A driver sets the sunroof with this knob, which turns 270°, at -20 to 70 °C. Positions are from the switch face. It passes a 38.8 mm hole in a ring 2 mm proud, whose back is level with the face; the next panel stands 12 mm proud. Its bearing tapers from 9.45 mm, 3.5 mm behind the face, to 9.13 mm at 22 mm. There it takes a rotor's stem, 6 mm across, 9 mm long, with a flat 2.2 mm off the axis. Fixed stops at radius 19.6 to 21.8 mm, from 2.3 mm behind the face, must bear 1.5 N m. A torsion spring (10 mm bore, 15.2 mm legs) rides preloaded inside. Over the last 54° a fixed 2.4 mm peg at radius 10.5 mm winds it, and the knob must return without overrunning. An LED lights it from behind. Make 200,000 a year.

Translucent PC-ABS, moulded and then painted, lets the light through where the paint is left open. The knob is 38 mm across and ends level with the next panel. A bar 12.5 mm wide at its foot gives fingers a grip and shows the setting; it is cored from behind against sink marks.

A 43 mm flange holds the knob behind the ring, and the mould parts there, out of sight. A lug behind it meets the stops: 1500 / 20.5 = 73 N on about 1.8 x 2.7 mm, or 15 MPa.

The shaft tapers with its bearing, leaving an even 0.125 mm gap. Damping grease in this gap slows the return, to be tested hot and cold. The stem's socket runs on up the shaft as a core, so the shaft is a tube with no thick middle. Two ribs hold the spring's legs under preload. They stand more than 13 mm from the axis, clear of the peg's path at 11.7 mm.

The part in FreeCAD (millimetres):

```python
"""Knob."""

import FreeCAD as App
import Part
from FreeCAD import Vector
from math import asin, atan2, degrees, radians, sin, tan

WALL = 2
DRAFT = 1
RIB_DRAFT = 0.5
WIRE = 0.8
KNOB_R, KNOB_TOP, KNOB_FACE, GRIP_W = 19, 12, 3.5, 12.5
DIAL_STEP, DIAL_RANGE = 18, (-180, 90)
DETENTS = range(-7 * DIAL_STEP, DIAL_RANGE[1] + 1, DIAL_STEP)  # the dial's settings in degrees; from beyond the first, toward -180, it springs back
DECK = -20
KNOB_END = -5
RETURN_R, RETURN_TURNS, RETURN_LEG, RETURN_PEG_R, RETURN_PEG_D = 5.4, 4.25, 15.2, 10.5, 2.4
RETURN_ANGLE = degrees(asin((RETURN_R + (WIRE + RETURN_PEG_D) / 2) / RETURN_PEG_R)) + 90 - DETENTS[0]

O = Vector(0, 0, 0)
X = Vector(1, 0, 0)
Z = Vector(0, 0, 1)


def block(length, width, height, dx, dy):
    """A block standing on the XY plane, its top drawn in by dx and dy on each side."""
    wedge = Part.makeWedge(
        -length / 2, 0, -width / 2, -width / 2 + dy, -length / 2 + dx,
        length / 2, height, width / 2, width / 2 - dy, length / 2 - dx,
    )
    return wedge.rotated(O, X, 90)


def rib(length, width, z0, z1, angle, x, y):
    """A drafted block, at full size at z0, at (x, y) in a frame turned by angle."""
    height = abs(z1 - z0)
    inset = height * tan(radians(RIB_DRAFT))
    shape = block(length, width, height, inset, inset)
    if z1 < z0:
        shape = shape.rotated(O, X, 180)
    return shape.translated(Vector(x, y, z0)).rotated(O, Z, angle)


def post(d, z0, z1, draft=RIB_DRAFT, seam=0):
    """A drafted post or cored hole, d across at z0, with its seam at the angle seam."""
    height = abs(z1 - z0)
    r0, r1 = d / 2, d / 2 - height * tan(radians(draft))
    if z1 < z0:
        r0, r1 = r1, r0
    cone = Part.makeCone(r0, r1, height, Vector(0, 0, min(z0, z1)), Z)
    return cone.rotated(O, Z, seam)


def rotor_stem(play, z0, z1):
    """The rotor's stem, or the knob's socket for it; their flats touch."""
    r, flat = 3 + play, 2.2
    inset = (z1 - z0) * tan(radians(RIB_DRAFT))
    x = -r - 1
    beyond_flat = Part.Face(Part.makePolygon([
        Vector(x, flat, z0),
        Vector(x, r + 1, z0),
        Vector(x, r + 1, z1),
        Vector(x, flat - inset, z1),
        Vector(x, flat, z0),
    ])).extrude(Vector(2 * (r + 1), 0, 0))
    return post(2 * r, z0, z1, seam=90).cut(beyond_flat)


flank_r = 130
knob = post(2 * KNOB_R + 0.1, -1.9, KNOB_TOP, draft=DRAFT).common(
    Part.makeSphere(60, Vector(0, 0, KNOB_TOP - 60), Vector(0, -1, 0))
)

# two scoops leave the grip bar
scoop_r = 2.2
corner = Vector(GRIP_W / 2, 0, KNOB_FACE + 0.7)
floor_end = Vector(KNOB_R + 3, 0, KNOB_FACE - 0.7)
wall_end = Vector(GRIP_W / 2 - 1, 0, KNOB_TOP + 1)
along_floor = (floor_end - corner).normalize()
up_wall = (wall_end - corner).normalize()
inward = (along_floor + up_wall).normalize()
half_angle = along_floor.getAngle(up_wall) / 2
floor_start = corner + along_floor * (scoop_r / tan(half_angle))
wall_start = corner + up_wall * (scoop_r / tan(half_angle))
arc_middle = corner + inward * (scoop_r / sin(half_angle) - scoop_r)
scoop_outline = Part.makePolygon([
    floor_start,
    floor_end,
    Vector(KNOB_R + 3, 0, KNOB_TOP + 1),
    wall_end,
    wall_start,
])
scoop_arc = Part.Arc(wall_start, arc_middle, floor_start).toShape()
scoop_profile = Part.Face(Part.Wire(scoop_outline.Edges + [scoop_arc]))
scoop_axis = Vector(GRIP_W / 2 - flank_r, 0, 0)
scoop = scoop_profile.rotated(scoop_axis, Z, -15).revolve(scoop_axis, Z, 30)
knob = knob.cut(scoop).cut(scoop.mirror(O, X))
top = max(knob.Faces, key=lambda face: face.CenterOfMass.z)
knob = knob.makeFillet(1.8, top.Edges)

# flange, stop lug and rests of the return spring's legs
# the seams of the skirt and its recess lie within the lug and a rest, where they split no face
rest = RETURN_R + WIRE / 2 + 0.7, RETURN_LEG - 0.6
rest_angle = RETURN_ANGLE + 360 * RETURN_TURNS
recess_seam = rest_angle + degrees(atan2(rest[1], rest[0]))
flange = Part.makeCylinder(KNOB_R + 2.5, 1.6, Vector(0, 0, -1.9))
knob = knob.multiFuse([
    flange,
    post(2 * KNOB_R + 0.1, -1.9, KNOB_END, draft=DRAFT, seam=135),
    rib(3.4, 3, -1.9, KNOB_END, 135, KNOB_R + 0.7, 0),
])
knob = knob.cut(post(2 * KNOB_R - 4.2, KNOB_END, KNOB_FACE - WALL, draft=DRAFT, seam=recess_seam))

pocket_l, pocket_w, pocket_r = 6.4, 31, 2
pocket_h = KNOB_TOP - 4 - (KNOB_FACE - WALL)
inset = pocket_h * tan(radians(3))
x, y = pocket_l / 2 - pocket_r, pocket_w / 2 - pocket_r
corners = [
    Part.makeCone(pocket_r, pocket_r - inset, pocket_h, O, Z, 90)
    .rotated(O, Z, angle)
    .translated(Vector(cx, cy, 0))
    for cx, cy, angle in ((x, y, 0), (-x, y, 90), (-x, -y, 180), (x, -y, 270))
]
grip_pocket = (
    block(pocket_l, 2 * y, pocket_h, inset, 0)
    .multiFuse([block(2 * x, pocket_w, pocket_h, 0, inset)] + corners)
    .removeSplitter()
    .translated(Vector(0, 0, KNOB_FACE - WALL))
)
knob = knob.cut(grip_pocket)
knob = knob.multiFuse([
    rib(1.4, 5, KNOB_FACE - WALL, KNOB_END, RETURN_ANGLE, rest[0], -rest[1]),
    rib(1.4, 5, KNOB_FACE - WALL, KNOB_END, rest_angle, rest[0], rest[1]),
])

# shaft: PAO damping grease (20 Pa s at 23 C) fills its bearing, to keep the dial from overrunning as it springs back
knob = knob.fuse(post(9.4, KNOB_TOP - 4, DECK - WALL))
knob = knob.cut(rotor_stem(0.1, DECK - WALL, KNOB_TOP - 2.5))

# index
z = KNOB_TOP - 2.3
index = Part.Face(Part.Wire([
    Part.Arc(Vector(0.5, -11, z), Vector(0, -10.5, z), Vector(-0.5, -11, z)).toShape(),
    Part.LineSegment(Vector(-0.5, -11, z), Vector(-0.5, -15, z)).toShape(),
    Part.Arc(Vector(-0.5, -15, z), Vector(0, -15.5, z), Vector(0.5, -15, z)).toShape(),
    Part.LineSegment(Vector(0.5, -15, z), Vector(0.5, -11, z)).toShape(),
])).extrude(Vector(0, 0, 3))
knob = knob.cut(index)

result = knob.removeSplitter()
Part.show(result)
```
